This is the upper body and frame of a small quadcopter, 60,000 a year; z runs from the floor, x from mid-body toward the tail. At each rotor axis (±65.5, ±65.5) it holds two 6x2.5 mm bearings (from z=27, and up to z=44), an 8.5x16 mm motor 9.15 mm inboard with its face at z=27, two 4x5 mm guard pegs (radius 7, ±54° from the arm's line carried outward, from z=35.3), a guard hook at radius 6.7 on that line and two 1.4 mm foot screws (radius 9.8, ±43° from it), under 0.51 N lift and 0.73 N tooth force. It meets the lower shell at z=29 (two 1.4 mm screws on each arm, 29 and 62 mm inboard of the rotor axis, and a saddle that backs each motor's lower end), a battery bay cover with its roof at z=37.75, an 8 mm wide camera with its front at x=-35.8, boards with tops at z=40.5 (holes (-8,±10), (20,±8)) and z=39.7 (holes (-27,0), (-16.5,0)), a 4.6 mm foam pad at (9.6,-6.2), a 9.3 mm button at x=1.5, a 7 mm lens neck at z=31.5, a 3.6 mm aerial on the rear right arm, and a 26 mm wide battery entering at the tail, top z=36.6.

Every rotor needs its motor and bearings held at a fixed centre distance, so I make body, arms and four carriers in one piece. Injection-moulded ABS suits 60,000 a year and parts at z = 29, the joint with the lower shell.

- **Bearings:** both seats are 5.94 mm, 0.06 mm tight. The lower bearing goes in from below against a shoulder, which takes the lift.
- **Motor:** straight bands of 8.44 mm grip the can. One cradle lies on the bearing tube and sets the gear mesh; a stop under the hood sets the height.
- **Arms:** hollow, gabled, with 1.2 mm walls. At the joint they are 6.6 mm wide by the pod and widen by about 1.1 mm every 10 mm inward, where bending grows.
- **Joint:** screw bosses reach 0.6 mm below z = 29 and locate the lower shell.
- **Inside:** bosses for both boards, a ring for the button's flange and a hollow post for the foam hang from the 1.0 mm roof.

The part in build123d (millimetres):

```python
"""Upper shell."""

import functools
import math
from itertools import accumulate
from build123d import *

SPAN = 131  # between neighbouring rotor shafts
REACH = SPAN / math.sqrt(2)
ARMS = {"front left": 225, "front right": 135, "rear right": 45, "rear left": 315}  # headings
SEAM = 29  # height at which the shells meet
WALL = 1.0
DRAFT, BORE_DRAFT = 1.0, 0.7
UP = 1
HULL = [(-39.5, 6, 36.5, 26.5, 6), (-38, 8.8, 38.8, 26, 8.8), (-34, 10.8, 41.4, 25, 10.6), (-27, 13, 44, 21.5, 12.7), (-18, 15.4, 45.8, 16.9, 15.3),
        (-8, 16.6, 46.7, 16.9, 15.3), (4, 17.3, 46.9, 16.9, 15.3), (16, 17.5, 46.1, 16.9, 15.3), (26, 17.1, 44.6, 16.9, 15.3), (35, 15.3, 41.8, 16.9, 15.3),
        (39, 12, 39.4, 18.5, 11.6), (41, 8.8, 37, 21.5, 8.4), (42, 5.5, 34.5, 24.5, 5.5)]
FLANK = [(1, 0), (0.975, 0.3), (0.935, 0.62), (0.885, 0.85)]
CROWN = [FLANK[-1], (0.72, 0.92), (0.38, 0.98), (0, 1)]
BELLY = [(1, 0), (0.99, 0.3), (0.965, 0.62), (0.89, 0.885), (0.68, 0.98), (0.34, 0.997), (0, 1)]
HULL_SECTIONS = 19
ARM = [(-80, 7.2, 34, 41.5, 26.4, 3.0), (-11, 3.3, 31.6, 34.8, 25.8, 1.8)]
ARM_DRAFT, EAVES_R, KEEL_R, ARM_BLEND, ARM_WALL = 4, 2.0, 2.0, 2.0, 1.2
POD_R = 10.8
POD_TOP = 35.3
POD_BOTTOM = 24.3
POD_SHOULDER = 2.0
POD_DRAFT = 3
POD_WALL = 1.2
TOWER_R, TOWER_TOP = 4.45, 44
HOOD_R, HOOD_TOP, HOOD_NOSE_R, HOOD_NOSE, HOOD_RAKE = 5.6, 45.2, 2.4, 4.5, 6
WAY_R = 3.3  # the way for the motor's leads, over its cap and down behind it
EAR_R, EAR_ANGLE, EAR_D, EAR_Z, EAR_TOP = 9.8, 43, 3.2, 27.6, 32.4  # bosses for the screws that hold the foot and the lower shell to the upper pod
CLIP_X, CLIP_L, CLIP_GAP, CLIP_LIP, CLIP_TOP = -37.5, 11, 2.4, 1.0, 34  # aerial clip on the rear right arm
COAX_X, COAX_NOTCH = -58, 1.4
FOOT_SCREW = 8
SHORT_SCREW = 4
PILOT_D = 1.1
BOSS_D = 3.2
SHELL_SCREWS = (-62, -29)  # along each arm
SPIGOT_H = 0.6
PILOT_TOPS = (37.2, 34.6)
FIT = 0.1  # between mouldings that locate each other
PRESS = 0.06  # on the diameter, where a straight seat grips a motor or a bearing
MODULE = 0.3
PINION_TEETH = 11
GEAR_TEETH = 50
MOTOR_X = -MODULE * (PINION_TEETH + GEAR_TEETH) / 2
MOTOR_D = 8.5
MOTOR_L = 16
MOTOR_Z = 27
MOTOR_BORE, BAND, CRADLE_TOP = MOTOR_D - PRESS, 2.8, 33.3
CRADLE_END = 72
BEARING_D = 6.0
BEARING_W = 2.5
BEARING_Z = 27
SHOULDER_D = 4.8
PEG_R = 7
PEG_ANGLE = 54
PEG_D = 4
PEG_L = 5
PEG_PLAY = 0.04
HOOK_X = 6.7
HOOK_Z = 29.1
HOOK_W = 4.5
HOOK_SLOT = 1.8
PLATE_T = 1.5
BUTTON_X = 1.5
BUTTON_D = 9.3
BUTTON_TOP = 47.1
BUTTON_FLANGE_D = 11.2
BUTTON_SEAT = 45.2
LENS_Z = 31.5
NECK_D = 7
CAMERA_X = -35.8
CAMERA_W = 8
AERIAL_D = 3.6
BOARD_Z, BOARD_T = 39.5, 1.0
COVER_HOLES, REAR_HOLES = [(-8, -10), (-8, 10)], [(20, -8), (20, 8)]  # the front screws hold the bay cover too
BOARD_HOLES = COVER_HOLES + REAR_HOLES
VIDEO_Z = 38.7
VIDEO_HOLES = [(-27, 0), (-16.5, 0)]
BAROMETER = (9.6, -6.2)
FOAM_W = 4.6
FOAM_SEAT = 43.5
PACK_TOP = 36.6
BAY_GAP, TAIL_X, TAIL_RAKE = 0.25, 34, 3
COVER_WALL = 0.9
ROOF_RAIL_Y = 5
RAIL_W = 0.9
KEEPER_X = 30
KEEPER_W = 8
KEEL_Z = 13.7
LOW = (Align.CENTER, Align.CENTER, Align.MIN)
PODS = [Rot(0, 0, heading) * Pos(REACH, 0, 0) for heading in ARMS.values()]
REAR_RIGHT = PODS[2]
BOARD_TOP = BOARD_Z + BOARD_T
VIDEO_TOP = VIDEO_Z + BOARD_T
BAY_TOP = PACK_TOP + BAY_GAP


def tan(degrees):
    return math.tan(math.radians(degrees))


def polar(radius, degrees):
    return radius * math.cos(math.radians(degrees)), radius * math.sin(math.radians(degrees))


def level(z):
    return Plane.XY.offset(z)


def half(side):
    return Keep.TOP if side == UP else Keep.BOTTOM


EARS = [polar(EAR_R, way * EAR_ANGLE) for way in (-1, 1)]
PEGS = [polar(PEG_R, way * PEG_ANGLE) for way in (-1, 1)]


def hull_line(column, x):
    """A column of the hull's table at x, on a curve that never overshoots its rows."""
    xs, values = [row[0] for row in HULL], [row[column] for row in HULL]
    rates = [(values[k + 1] - values[k]) / (xs[k + 1] - xs[k]) for k in range(len(xs) - 1)]
    slopes = [rates[0], *(2 * p * q / (p + q) if p * q > 0 else 0 for p, q in zip(rates, rates[1:])), rates[-1]]
    k = max(i for i in range(len(rates)) if i == 0 or xs[i] <= x)
    step = xs[k + 1] - xs[k]
    t = (x - xs[k]) / step
    return (1 - t) ** 2 * ((1 + 2 * t) * values[k] + t * step * slopes[k]) + t * t * ((3 - 2 * t) * values[k + 1] + (t - 1) * step * slopes[k + 1])


def inset(column, x, wall, way=1):
    """The same line, a wall's thickness further in."""
    return way * min(way * hull_line(column, x + dx) - dz for dz, dx in (polar(wall, a) for a in range(-90, 91, 5)))


@functools.cache
def hull(side, wall=0.0):
    """The hull above or below the seam, and 1 mm past it; with a wall, the room inside."""
    across = lambda points: [(-y, z) for y, z in points[::-1]]
    curves = [FLANK, CROWN + across(CROWN[:-1]), across(FLANK)] if side == UP else [BELLY + across(BELLY[:-1])]
    nose, tail, base = HULL[0][0] + wall, HULL[-1][0] - wall, SEAM - side
    sections = []
    for k in range(HULL_SECTIONS):
        x = (nose + tail) / 2 - (tail - nose) / 2 * math.cos(math.radians(10 + 160 * k / (HULL_SECTIONS - 1))) / math.cos(math.radians(10))
        width, height = inset(1, x, wall), inset(2 if side == UP else 3, x, wall, side) - base
        lean = -x / HULL[-1][0] * tan(2 * DRAFT)  # nose and tail faces have draft
        tuck = 0 if side == UP else inset(4, x, wall) - width
        edges = [Edge.make_spline([(x + lean * (abs(height) * z - 1), (width + tuck * z) * y, base + height * z) for y, z in curve],
                                  parameters=[0.0, *accumulate(map(math.dist, curve, curve[1:]))]) for curve in curves]
        sections.append(Wire([*edges, Edge.make_line(edges[-1] @ 1, edges[0] @ 0)]))
    return Solid.make_loft(sections)


def arm_width(x):
    (x0, w0, *_), (x1, w1, *_) = ARM
    return w0 + (w1 - w0) * (x - x0) / (x1 - x0)


def arm(side, wall=0.0):
    """A gabled arm above the seam, or its shallow trough below, and a little past the seam."""
    with BuildPart() as bar:
        for x, width, eaves, ridge, keel, ridge_r in ARM:
            edge = eaves if side == UP else keel
            flank = [(width + 2 * tan(ARM_DRAFT), SEAM - 2 * side), (width - abs(edge - SEAM) * tan(ARM_DRAFT), edge)]
            with BuildSketch(Plane.YZ.offset(x)) as section:
                corners = flank + [(0, ridge)] * (side == UP) + [(-y, z) for y, z in flank[::-1]]
                Polygon(*corners[::side], align=None)
                fillet(section.vertices().filter_by(lambda v: abs(v.Y - edge) < 1e-6), EAVES_R if side == UP else KEEL_R)
                if side == UP:
                    fillet(section.vertices().sort_by(Axis.Y)[-1], ridge_r)
                if wall:
                    offset(amount=-wall, kind=Kind.INTERSECTION)
        loft(ruled=True)
    return bar.part


def airframe(side):
    """The hull with its four arms blended into it, on one side of the seam."""
    with BuildPart() as frame:
        add([hull(side), *at_pods(arm(side))])
        split(bisect_by=level(SEAM), keep=half(side))
        skin = frame.faces().filter_by(GeomType.BSPLINE).sort_by(SortBy.AREA)[-3 if side == UP else -1:]
        roots = skin.edges().filter_by(lambda e: abs((e @ 0.5).Z - SEAM) > 0.01 and abs((e @ 0.5).X) < TAIL_X and e.length < TAIL_X)
        fillet(roots, ARM_BLEND)
    return frame.part


def egg(less=0.0, round_r=None):
    """Plan of the motor's hood: round the can, and pointed over the wire way."""
    big, small = round_r or HOOD_R - less, HOOD_NOSE_R - less
    angle = 180 - math.degrees(math.acos((big - small) / HOOD_NOSE))
    (x0, y0), (x1, y1) = polar(big, angle), polar(small, angle)
    with BuildSketch() as plan:
        with BuildLine(Pos(MOTOR_X, 0)):
            ThreePointArc((x0, -y0), (big, 0), (x0, y0))
            Line((x0, y0), (x1 - HOOD_NOSE, y1))
            ThreePointArc((x1 - HOOD_NOSE, y1), (-HOOD_NOSE - small, 0), (x1 - HOOD_NOSE, -y1))
            Line((x1 - HOOD_NOSE, -y1), (x0, -y0))
        make_face()
    return plan.sketch


def post(d, z0, z1, draft=DRAFT):
    """A round boss that is d across at z0, and grows by its draft toward z1."""
    with BuildPart() as boss:
        with BuildSketch(Plane.XZ):
            corners = [(0, z0), (d / 2, z0), (d / 2 + abs(z1 - z0) * tan(draft), z1), (0, z1)]
            Polygon(*corners[::1 if z1 > z0 else -1], align=None)
        revolve(axis=Axis.Z)
    return boss.part


def rib(length, width, z0, z1, draft=DRAFT):
    """A rib that is length by width at z0, and grows by its draft toward z1."""
    with BuildPart() as blade:
        for z, more in ((z0, 0), (z1, 2 * abs(z1 - z0) * tan(draft))):
            with BuildSketch(level(z)):
                Rectangle(length + more, width + more)
        loft(ruled=True)
    return blade.part


def hood_opening(floor):
    """What lies outboard of the hood's raked face, above a height."""
    with BuildPart() as wedge:
        with BuildSketch(Plane.XZ):
            Polygon((MOTOR_X + (HOOD_TOP - floor) * tan(HOOD_RAKE), floor), (0, floor), (0, HOOD_TOP + 1), (MOTOR_X - tan(HOOD_RAKE), HOOD_TOP + 1), align=None)
        extrude(amount=POD_R, both=True)
    return wedge.part


def upper_pod():
    """Outside of a pod above the seam: gear drum, bearing tower, motor hood and two screw ears."""
    with BuildPart() as drum:
        add(post(2 * POD_R, SEAM, POD_TOP, -POD_DRAFT))
        fillet(drum.edges().group_by(Axis.Z)[-1], POD_SHOULDER)
    with BuildPart() as tower:
        add(post(2 * TOWER_R, POD_TOP - WALL, TOWER_TOP, -DRAFT))
        fillet(tower.edges().group_by(Axis.Z)[-1], 0.5)
    with BuildPart() as hood:
        extrude(Pos(Z=SEAM) * egg(), amount=HOOD_TOP - SEAM, taper=DRAFT)
        fillet(hood.edges().group_by(Axis.Z)[-1], 1.2)
        add(hood_opening(CRADLE_TOP), mode=Mode.SUBTRACT)
    with BuildPart() as ear:
        add(post(EAR_D - FIT, SEAM, EAR_TOP, -POD_DRAFT))
        fillet(ear.edges().group_by(Axis.Z)[-1], 1.2)
    with BuildPart() as pod:
        add([drum.part, tower.part, hood.part, *(Pos(*at) * ear.part for at in EARS)])
    return pod.part


def bearing_tube(top):
    return Rot(0, 0, 180) * post(BEARING_D + 2 * WALL, BEARING_Z, top)


def ear_spigot():
    """The end of an ear, which reaches below the seam into a notch of the lower shell, and locates it."""
    with BuildPart() as spigot:
        add(post(EAR_D - FIT, SEAM, EAR_Z, -DRAFT))
        chamfer(spigot.edges().group_by(Axis.Z)[0], 0.2)
    return spigot.part


def round_can(start, end, *corners):
    """An outline of radius and height, swept through the same arc on either side of a motor's axis."""
    with BuildPart() as sectors:
        with BuildSketch(Plane.XZ.rotated((0, 0, start))):
            Polygon(*corners, align=None)
        revolve(axis=Axis.Z, revolution_arc=end - start)
        mirror(about=Plane.XZ)
    return sectors.part


def upper_limb_room():
    """Inside of an arm and its pod above the seam, less the bearing tube, motor sleeve, guard sockets, hook's ledge and screw bosses that stand in it."""
    with BuildPart() as sockets:
        with BuildSketch(level(POD_TOP)):
            with PolarLocations(PEG_R + 2, 2, -PEG_ANGLE, 4 * PEG_ANGLE):
                SlotCenterToCenter(4, PEG_D + 2 * WALL + 2 * FIT)
        extrude(amount=-PEG_L - WALL - FIT, taper=DRAFT)
    with BuildPart() as seat:
        # Three straight bands clamp the can: a cradle on the bearing tube, which sets the mesh, and opposite it the hood's top and a saddle in the lower shell.
        # The seat ends in a stop under the hood.
        top, bore = MOTOR_Z + MOTOR_L, MOTOR_BORE / 2
        add([post(MOTOR_BORE, SEAM - 1, top, 0), post(MOTOR_BORE + 0.8, SEAM - 0.1, SEAM + 1.8, -14)])
        add(round_can(CRADLE_END, 170, (bore - 1, SEAM), (bore + 0.11, SEAM), (bore - 0.01, top - BAND + 1), (bore - 1, top - BAND + 1)))
        add(post(MOTOR_BORE, CRADLE_TOP, POD_TOP + 1, 3) & Pos(-MOTOR_X, 0) * hood_opening(CRADLE_TOP))
    sleeve = Pos(MOTOR_X, 0) * post(MOTOR_BORE + 2.4 * WALL, SEAM - 2, POD_TOP)
    ledge = Pos(HOOK_X - (WALL + FIT) / 2, 0) * rib(WALL, 2 * PEG_D, HOOK_Z + FIT, POD_TOP)
    with BuildPart() as room:
        add(post(2 * (POD_R - POD_WALL + tan(POD_DRAFT)), SEAM - 1, POD_TOP - POD_WALL, -POD_DRAFT))
        fillet(room.edges().group_by(Axis.Z)[-1], POD_SHOULDER - POD_WALL)
        add([bearing_tube(POD_TOP), sleeve, sockets.part, ledge], mode=Mode.SUBTRACT)
        add([Pos(*at) * post(EAR_D - FIT, SEAM - 2, POD_TOP, 0) for at in EARS], mode=Mode.SUBTRACT)
        add(arm(UP, ARM_WALL))
        add([Pos(x, 0) * post(BOSS_D, SEAM - 2, ARM[0][3]) for x in SHELL_SCREWS], mode=Mode.SUBTRACT)
        add(Pos(MOTOR_X, 0) * seat.part)
        extrude(Pos(Z=SEAM - 1) * egg(WALL, WAY_R), amount=HOOD_TOP - WALL - SEAM + 1, taper=BORE_DRAFT)
    return room.part


def upper_limb_bores():
    """Bearing seats, guard sockets and pilot holes, each with its lead-in, and the hook's slot."""
    top, low, lead, seat = TOWER_TOP, BEARING_Z, 0.25, (BEARING_D - PRESS) / 2
    with BuildPart() as bearing_bore:
        with BuildSketch(Plane.XZ):
            Polygon((0, low), (seat + lead, low), (seat, low + lead), (seat, low + BEARING_W), (SHOULDER_D / 2, low + BEARING_W), (SHOULDER_D / 2 - 0.2, POD_TOP),
                    (SHOULDER_D / 2, top - BEARING_W), (seat, top - BEARING_W), (seat, top - lead), (seat + lead, top), (0, top), align=None)
        revolve(axis=Axis.Z)
    sockets = [Pos(*at, POD_TOP) * Rot(180, 0, 0) * pilot(PEG_D + PEG_PLAY - PEG_L * tan(BORE_DRAFT), PEG_L + FIT) for at in PEGS]
    pilots = [Pos(x, 0, SEAM - SPIGOT_H) * pilot(PILOT_D, end - SEAM + SPIGOT_H) for x, end in zip(SHELL_SCREWS, PILOT_TOPS)]
    pilots += [Pos(*at, EAR_Z) * pilot(PILOT_D, POD_BOTTOM - PLATE_T + FOOT_SCREW + 0.5 - EAR_Z) for at in EARS]
    return [bearing_bore.part, *sockets, hook_slot(), *pilots]


def pilot(d, depth, lead=0.15):
    """A blind hole up from z = 0, with a lead-in; it is d across half way up."""
    more = depth / 2 * tan(BORE_DRAFT)
    with BuildPart() as hole:
        with BuildSketch(Plane.XZ):
            Polygon((0, -lead), (d / 2 + more + 2 * lead, -lead), (d / 2 + more, lead), (d / 2 - more, depth), (0, depth), align=None)
        revolve(axis=Axis.Z)
    return hole.part


def at_pods(*shapes):
    return [pod * shape for pod in PODS for shape in shapes]


def tail_opening(gap=0.0):
    """What the shells give up to the battery's end cap; with a gap, the cap's own room."""
    top, bottom, behind = BAY_TOP - gap, KEEL_Z - 1, HULL[-1][0] + 2
    with BuildPart() as notch:
        with BuildSketch(Plane.XZ):
            Polygon((behind, bottom), (behind, top), *[(TAIL_X + gap + abs(z - SEAM) * tan(TAIL_RAKE), z) for z in (top, SEAM, bottom)], align=None)
        extrude(amount=HULL[7][1], both=True)
    return notch.part


def lens_notch(side):
    """Seat of the bezel's neck: a U in the upper shell, a shallow saddle in the lower."""
    radius, front = NECK_D / 2 + FIT / 2, HULL[0][0] - 1
    with BuildPart() as notch:
        with BuildSketch(Plane.YZ.offset(front)):
            with Locations((0, LENS_Z)):
                Circle(radius)
                if side == UP:
                    Rectangle(2 * radius, radius, align=(Align.CENTER, Align.MAX))
        extrude(amount=CAMERA_X - front)
    return notch.part


ARM_TAPER = math.degrees(math.atan2(ARM[0][1] - ARM[1][1], ARM[1][0] - ARM[0][0]))
CLIP = REAR_RIGHT * Pos(CLIP_X, -arm_width(CLIP_X)) * Rot(0, 0, ARM_TAPER)  # on the arm's rear flank
AERIAL_Z = SEAM + AERIAL_D / 2


def aerial_groove():
    with BuildPart() as groove:
        with BuildSketch(Plane.YZ):
            with Locations((-CLIP_GAP, AERIAL_Z)):
                Circle((AERIAL_D + FIT) / 2)
                Rectangle(AERIAL_D + FIT, AERIAL_D, align=(Align.CENTER, Align.MAX))
        extrude(amount=CLIP_L / 2 + 1, both=True)
    return CLIP * groove.part


def coax_notch():
    return REAR_RIGHT * Pos(COAX_X, -arm_width(COAX_X) + WALL / 2) * rib(2 * COAX_NOTCH, 3 * WALL, SEAM + COAX_NOTCH, SEAM - 1, 3)


def hook_slot():
    return Pos(HOOK_X + FIT + HOOK_SLOT / 2, 0) * rib(HOOK_SLOT, HOOK_W + 0.6, POD_TOP + 0.1, POD_TOP - POD_WALL - 0.1)


@functools.cache
def make_upper_shell():
    roof, boards = BUTTON_TOP + 1, ((BOARD_HOLES, BOARD_TOP), (VIDEO_HOLES, VIDEO_TOP))
    with BuildPart() as foam_seat:
        add(post(FOAM_W, FOAM_SEAT, roof))
        add(post(FOAM_W - 2 * RAIL_W, FOAM_SEAT, roof, -DRAFT), mode=Mode.SUBTRACT)
    with BuildPart() as clip:
        add(Pos(0, (2.5 - CLIP_GAP - CLIP_LIP) / 2) * rib(CLIP_L, 2.5 + CLIP_GAP + CLIP_LIP, CLIP_TOP, SEAM))
        fillet(clip.edges().group_by(Axis.Z)[-1], 0.6)
    with BuildPart() as cabin:
        add(hull(UP, WALL))
        # bosses for both boards, seats for button and foam, a rib over the bay cover, rails that lead the pack in, and the camera's stop and cheeks
        add([Pos(*at) * post(BOSS_D, z, roof) for holes, z in boards for at in holes], mode=Mode.SUBTRACT)
        add([Pos(BUTTON_X, 0) * post(BUTTON_FLANGE_D + WALL, BUTTON_SEAT, roof), Pos(*BAROMETER) * foam_seat.part], mode=Mode.SUBTRACT)
        add(Pos(KEEPER_X, 0) * rib(RAIL_W, KEEPER_W, BAY_TOP + COVER_WALL, roof, DRAFT / 2), mode=Mode.SUBTRACT)
        add([Pos(TAIL_X + 4.8, way * ROOF_RAIL_Y) * rib(10, RAIL_W, BAY_TOP, roof, DRAFT / 2) for way in (-1, 1)], mode=Mode.SUBTRACT)
        add(Pos(CAMERA_X - 0.65, 0) * rib(0.9, 2 * HULL[2][1], LENS_Z, roof, DRAFT / 2), mode=Mode.SUBTRACT)
        add([Pos(CAMERA_X + 1, way * (CAMERA_W / 2 + 0.52)) * rib(3, 0.9, LENS_Z - 1, roof, DRAFT / 2) for way in (-1, 1)], mode=Mode.SUBTRACT)
    with BuildPart() as shell:
        add([airframe(UP), *at_pods(upper_pod()), CLIP * clip.part])
        add(at_pods(upper_limb_room()), mode=Mode.SUBTRACT)
        add(cabin.part, mode=Mode.SUBTRACT)
        # bearing tubes and locating spigots reach below the seam
        add(at_pods(bearing_tube(SEAM), *(Pos(x, 0) * post(BOSS_D, SEAM - SPIGOT_H, SEAM, 0) for x in SHELL_SCREWS)))
        add(at_pods(*(Pos(*at) * ear_spigot() for at in EARS)))
        add(at_pods(*upper_limb_bores()), mode=Mode.SUBTRACT)
        add([Pos(x, y, z) * pilot(PILOT_D, min(SHORT_SCREW - BOARD_T + 0.55, hull_line(2, x) - WALL - z)) for holes, z in boards for x, y in holes], mode=Mode.SUBTRACT)
        with Locations((BUTTON_X, 0, BUTTON_SEAT - 1)):
            Cylinder(BUTTON_D / 2 + 0.2, 5, align=LOW, mode=Mode.SUBTRACT)
        add([tail_opening(), lens_notch(UP), aerial_groove(), coax_notch()], mode=Mode.SUBTRACT)
    return shell.part


result = make_upper_shell()
```
